A toy robot's right arm hangs in a blue shoulder cover made of a front and a rear half. The front half is wanted here. It helps to carry the arm's lift pivot, and the arm must stay where the child leaves it.

Datum: the torso's face on the swing axis; x outward along that axis, z up, depth forward from the plane between the halves.
- Rear half: socket 4.8 mm across and 1.4 deep at x = 13.8, z = −2; hole 1.9 mm at x = 6, z = 10.2. A ring round the pivot, 7.6 mm behind the parting, stops the rear end of the arm's hub, which reaches as far back as forward. A 2.3 × 8 thread-forming screw comes through the socket, its head seated 3 mm behind the parting.
- Torso hub: 9 mm square neck up to x = 2.35, then a 13 mm square flange 1.4 thick.
- Arm: pivots at x = 13.8, z = −2 on a bore of 7.7 mm. Its hub is 12 mm across and reaches 7.6 mm forward. The arm is 14.4 mm wide fore and aft and lifts from −4 to 102°.
- Friction washer, 8 × 12 × 2, on the hub's front end, to be squeezed to 1.65 mm.
- Moment of the level arm: 12 mN·m.
- 200,000 a year.

The cover is shell, bearing and brake in one, so the pivot is moulded into it. A boss starts 1.5 mm from the parting at 7.25 mm across, and the arm's 7.7 mm bore turns on it. Its narrower tip enters the rear half's socket, and one screw from behind closes the joint, so the front shows no screw.

A ring 9.25 mm from the parting backs the washer: 7.6 + 1.65. The squeeze comes from the moulding and does not depend on how hard the screw is driven.

The inner wall is 1.8 mm thick and ends 0.15 mm short of the hub's flange. Its notch takes the square neck, so the cover turns with the hub.

An arch 15.8 mm wide is open below and outward, which lets the 14.4 mm arm lift past level. A rim pin at x = 6 lines up the seam.

ABS moulds with a straight pull and takes the blue paint. A panel sunk 0.8 mm, with a raised pad in it, decorates the skin.

The model, in CadQuery:

```python
"""Right shoulder front. Origin on the torso's face on the swing axis, Z up; outward is -X and forward is -Y.
The left one is drawn first, with X outward, and mirrored at the end."""

import math
import cadquery as cq

DRAFT = 0.8
BEVEL = (1.3, 0.65)  # of the steps in the skin: along it, and down
FAR = 45  # a height that is clear of every shell
PILOT_D = 1.95
POST_D, WELL_BOSS_D = 4.8, 7.2
SOCKET_DEEP, LEAD_IN = 1.4, 0.4
DOWEL_D, DOWEL_L, DOWEL_STALK = 1.8, 2, 3  # rim pins that clock the halves and keep the seam flush
LIFT = (13.8, -2)
COVER = [(0.4, -13.3, 12.8, 14.4, 2.4), (3, -14.3, 13.3, 15.9, 2.4), (8, -15.8, 13.5, 17, 2.4), (14, -16.3, 13.7, 17.4, 2.4),
         (19.5, -14.3, 13.9, 17, 2.4), (23, -11.4, 13.7, 15.9, 2.4), (26, -7.6, 11.2, 13.4, 2.4), (27.8, -4, 8.2, 10.8, 2.4)]  # X, Z from, Z to, half depth, fullness
COVER_WALL, COVER_SUNK, COVER_SLOT, ARCH_TOP = 1.8, 0.8, 7.9, 9
COVER_DOWEL = (6, 10.2)
COVER_PANEL = [(5, 20), (5, -8), (17, -8.5), (20.5, -2), (20.5, 20)]
HUB_SQUARE = 9
WASHER_SEAT = 1.65
LIFT_HUB = (12, 7.6)


def tan(degrees):
    return math.tan(math.radians(degrees))


def outline(w, inset, r=5):
    """The panel's outline at height w in front of the parting plane, moved in by inset."""
    p = [cq.Vector(*q) for q in COVER_PANEL]
    corners = []
    for a, b, c in zip(p[-1:] + p[:-1], p, p[1:] + p[:1]):
        n0, n1 = ((end - start).normalized().cross(cq.Vector(0, 0, 1)) for start, end in ((a, b), (b, c)))
        centre = b - (n0 + n1) * (r / (1 + n0.dot(n1)))
        corners.append([centre + n * (r - inset) for n in (n0, (n0 + n1).normalized(), n1)])
    wire = cq.Workplane("XZ", origin=(0, -w, 0)).moveTo(corners[-1][2].x, corners[-1][2].y)
    for start, middle, end in corners:
        wire = wire.lineTo(start.x, start.y).threePointArc(middle, end)
    return wire.close().val()


def prism(w0, w1, draft, inset=0):
    """The panel's outline raised from height w0 to w1, narrowing on the way by the draft."""
    return cq.Solid.makeLoft([outline(w0, inset), outline(w1, inset + (w1 - w0) * tan(draft))], True)


def fullness(n):
    """How far a curve's handles reach for a section of fullness n: 2 is an ellipse, 5 nearly square."""
    return (8 * 2 ** (-1 / n) - 4) / 3


def section(place, u0, u1, h, n0, n1, lean, past):
    """Half a section from u0 over the crown h to u1. Its sides lean in for draft, and start past the parting."""
    half, k0, k1 = (u1 - u0) / 2, fullness(n0), fullness(n1)
    lean = min(lean, 0.12 * half / h)
    poles = [(u0 - lean * past, -past), (u0 + lean * k0 * h, k0 * h), (u0 + half * (1 - k0) + lean * h, h),
             (u1 - half * (1 - k1) - lean * h, h), (u1 - lean * k1 * h, k1 * h), (u1 + lean * past, -past)]
    a, b, c, d, e, f = [place(u, w) for u, w in poles]
    # two cubic arcs that meet at the crown
    curve = cq.Edge.makeSpline([a, (c + d) * 0.5, f], tangents=[(b - a) * 6, (d - c) * 3, (f - e) * 6],
                               parameters=[0, 0.5, 1], scale=False)
    return cq.Wire.assembleEdges([curve, cq.Edge.makeLine(f, a)])


def spaced(rows, count):
    """Rows at even steps, on curves that pass through the given ones and never overshoot them."""
    steps = [math.hypot(b[0] - a[0], max(abs(v - u) for u, v in zip(a[1:4], b[1:4]))) for a, b in zip(rows, rows[1:])]
    rates = [[(v - u) / h for u, v in zip(a, b)] for a, b, h in zip(rows, rows[1:], steps)]
    slopes = [rates[0], *([2 * p * q / (p + q) if p * q > 0 else 0 for p, q in zip(a, b)] for a, b in zip(rates, rates[1:])), rates[-1]]
    run, out = [sum(steps[:i]) for i in range(len(steps) + 1)], []
    for i in range(count):
        s = run[-1] * i / (count - 1)
        k = min(sum(r <= s for r in run), len(steps)) - 1
        t, h = (s - run[k]) / steps[k], steps[k]
        out.append([(1 + 2 * t) * (1 - t) ** 2 * a + t * (1 - t) ** 2 * h * p + t * t * (3 - 2 * t) * b + t * t * (t - 1) * h * q
                    for a, b, p, q in zip(rows[k], rows[k + 1], slopes[k], slopes[k + 1])])
    return out


def moved_in(rows, inset):
    """The rows of the surface that lies inset inside."""
    fine = spaced(rows, 400)
    first, last = rows[0][0] + inset, rows[-1][0] - inset
    out = []
    for row in [[first, *min(fine, key=lambda r: abs(r[0] - first))[1:]],
                *(r for r in fine[::8] if first + 0.1 < r[0] < last - 0.1),
                [last, *min(fine, key=lambda r: abs(r[0] - last))[1:]]]:
        near = [(r, math.sqrt(inset ** 2 - (r[0] - row[0]) ** 2)) for r in fine if abs(r[0] - row[0]) < inset]
        sizes = [sign * min(sign * r[i] - d for r, d in near) for i, sign in ((1, -1), (2, 1), (3, 1))]
        out.append([row[0], *sizes[:2], max(sizes[2], 0.6), *row[4:]])
    return out


def cover_form(inset=0, count=16, past=0.6):
    """The front half of the smooth solid through the rows of the cover."""
    rows = spaced(moved_in(COVER, inset) if inset else COVER, count)
    wires = []
    for k, (s, u0, u1, h, n) in enumerate(rows):
        a, b = rows[max(k - 1, 0)], rows[min(k + 1, count - 1)]
        steep = min(math.hypot(1, max(abs(b[1] - a[1]), abs(b[2] - a[2])) / (b[0] - a[0])), 4)
        tilt = tan(DRAFT) * (1 - 2 * k / (count - 1))

        def place(u, w):
            return cq.Vector(s + tilt * w, -w, u)

        wires.append(section(place, u0, u1, h, n + 1.6, n, tan(1.5) * steep, past + 0.2 * inset))
    return cq.Solid.makeLoft(wires)


def turned(spot, points):
    """A solid of revolution, square to the parting plane, from a half outline of (radius, height)."""
    plane = cq.Plane(origin=(spot[0], 0, spot[1]), xDir=(0, 0, 1), normal=(1, 0, 0))
    return cq.Workplane(plane).polyline(points).close().revolve(360, (0, 0), (0, 1)).val()


def pin(spot, w0, w1, d):
    """A round pin, d across at height w0 and growing toward w1 by the draft."""
    return turned(spot, [(0, w0), (d / 2, w0), (d / 2 + (w1 - w0) * tan(DRAFT), w1), (0, w1)])


def ceiling(room, spot):
    """Height of the inside of a shell over a spot."""
    ray = cq.Edge.makeLine(cq.Vector(spot[0], 0, spot[1]), cq.Vector(spot[0], -FAR, spot[1]))
    return max(-v.Y for v in ray.intersect(room).Vertices())


def lips(form, skin, wall):
    """The edges of form in which a wall meets the skin."""
    surfaces = wall.Shells()[0], max(skin.Faces(), key=lambda f: f.Area())
    return [e for e in form.Edges()
            if all(s.distance(cq.Vertex.makeVertex(*e.positionAt(0.4).toTuple())) < 0.001 for s in surfaces)]


def sunk(skin, floor, within):
    """The skin sunk to the floor within an outline, and the step bevelled."""
    form = skin.cut(within.cut(floor))
    edges = lips(form, skin, within)
    # chamfer lays its first length on the first face that holds the edge: the skin, if it holds all the edges
    first = next(f for f in form.Faces() if any(e.isSame(edges[0]) for e in f.Edges()))
    on_skin = all(any(e.isSame(g) for g in first.Edges()) for e in edges)
    along, down = BEVEL
    return form.chamfer(along, down, edges) if on_skin else form.chamfer(down, along, edges)


def peg(spot, w0, w1, d, lead=LEAD_IN):
    """A round spigot from height w0 down to its chamfered tip at w1."""
    return turned(spot, [(0, w0), (d / 2, w0), (d / 2, w1 + lead), (d / 2 - lead, w1), (0, w1)])


def pilot(spot, mouth, floor):
    """The hole of a thread-forming screw, with a lead-in."""
    r = PILOT_D / 2
    return turned(spot, [(0, mouth - 0.1), (r + 0.35, mouth - 0.1), (r, mouth + 0.3), (r - (floor - mouth) * tan(0.6), floor), (0, floor)])


def tube(spot, w0, w1, d, hole):
    """A round sleeve that thickens from w0 to w1."""
    lean = (w1 - w0) * tan(0.6)
    return turned(spot, [(hole / 2, w0), (d / 2, w0), (d / 2 + lean, w1), (hole / 2 - lean, w1)])


def cover_ways():
    behind = cq.Workplane("XZ", origin=(0, 2, 0))
    arch = (
        cq.Workplane("XY")
        .box(33, 2 * COVER_SLOT, ARCH_TOP + 40, centered=(False, True, False))
        .translate((2, 0, -40))
        .edges("|X and >Z")
        .fillet(7)
        .intersect(behind.moveTo((4.2 + 40) / 2, 0).rect(40 - 4.2, 60).extrude(22, taper=DRAFT))
    )
    depth = HUB_SQUARE / 2 + 0.05
    hub = behind.moveTo(0.5, 0).rect(5, HUB_SQUARE + 0.24).extrude(depth + 2, taper=DRAFT)
    return [arch.val(), hub.val()]


def make_left_shoulder_front():
    half = cq.Workplane(obj=sunk(cover_form(), cover_form(COVER_SUNK), prism(-2, 22, -DRAFT)))
    half = half.union(prism(-3, 23, DRAFT, 0.9).intersect(cover_form(COVER_SUNK / 2)))  # a pad in the panel

    room = cover_form(COVER_WALL)
    stems = [
        pin(LIFT, -3, FAR, POST_D - 0.06),
        pin(COVER_DOWEL, -3, FAR, DOWEL_STALK),
        tube(LIFT, LIFT_HUB[1] + WASHER_SEAT, FAR, LIFT_HUB[0] + 0.4, LIFT_HUB[0] - 2),  # the ring seats the friction washer
        pin(LIFT, 1.5, FAR, WELL_BOSS_D + 0.05),
    ]
    half = half.cut(room.fuse(*cover_ways()).cut(*stems))

    # all that lies past the parting plane
    half = half.cut(cq.Workplane("XY").box(180, 60, 180, centered=(True, False, True)))

    half = half.union(peg(LIFT, 1.2, -SOCKET_DEEP, POST_D - 0.2, 0.3))
    half = half.union(peg(COVER_DOWEL, 1, -DOWEL_L, DOWEL_D))
    return half.cut(pilot(LIFT, -SOCKET_DEEP, min(ceiling(room, LIFT) - 0.9, 15)))


result = make_left_shoulder_front().mirror("YZ")
```
